Reducer oil splashes at the front of a servo motor, where an 8 mm shaft comes out, and this part holds the 8 x 18 x 5 lip seal that keeps it out; 30,000 are needed a year. It goes into a recess 39 H7 across in the motor's 50 h7 spigot, with the floor 0.5 mm and the rim 3 mm ahead of the mounting face, and the spigot must not swell when it is fitted. The shaft's keyway begins 9.5 mm ahead of that face, and the machine leaves a space 44 mm across and 8 mm deep from it.

The seal needs a bore that runs true to the recess, so the outside and the bore are turned in one chucking, from 6061-T6 bar. The disc is 38.95 mm across. That leaves 0.025 mm all round for retaining compound, which holds and seals without pressing on the spigot.

The 5 mm seal does not fit in a recess 2.5 mm deep, so a nose 22 mm across carries it forward. The part is 6.5 mm long and ends 7 mm from the mounting face: inside the free space, and 2.5 mm short of the keyway, which would cut the lip. The nose has a 2 mm wall round the seal. Behind the seal the hole narrows to 13 mm, a shoulder that stops it when it is pressed in. Lead-ins of 0.4 mm on the disc help it into the recess.

The model, in build123d:

```python
"""Seal holder.

z = 0 on its rear face, which lies on the recess's floor, 0.5 ahead of the motor's mounting face; z points toward the shaft's tip.
HOLDER_SEAT and NOSE_H are measured from the mounting face.
"""

from build123d import *

LEAD_IN = 0.4
HOLDER_D, HOLDER_SEAT, HOLDER_T, HOLDER_PLAY = 39, 0.5, 3, 0.05  # retaining compound holds and seals the disc without swelling the spigot
NOSE_D, NOSE_H, HOLDER_HOLE = 22, 7, 13
SEAL_OD = 18
SEAL_W = 5


def turned(points):
    """The half section through (radius, z) points that a revolve turns about z."""
    with BuildSketch(Plane.XZ) as section:
        Polygon(*points, align=None)
    return section.sketch


HOLDER_R, HOLDER_H = (HOLDER_D - HOLDER_PLAY) / 2, NOSE_H - HOLDER_SEAT
HOLDER_OUTSIDE = [(NOSE_D / 2 - LEAD_IN, HOLDER_H), (NOSE_D / 2, HOLDER_H - LEAD_IN), (NOSE_D / 2, HOLDER_T), (HOLDER_R - LEAD_IN, HOLDER_T), (HOLDER_R, HOLDER_T - LEAD_IN),
                  (HOLDER_R, LEAD_IN), (HOLDER_R - LEAD_IN, 0)]
HOLDER_INSIDE = [(SEAL_OD / 2 + LEAD_IN / 2, HOLDER_H), (SEAL_OD / 2, HOLDER_H - LEAD_IN), (SEAL_OD / 2, HOLDER_H - SEAL_W), (HOLDER_HOLE / 2, HOLDER_H - SEAL_W), (HOLDER_HOLE / 2, 0)]

with BuildPart() as holder:
    revolve(turned([*HOLDER_OUTSIDE, *HOLDER_INSIDE[::-1]]), Axis.Z)

result = holder.part
```
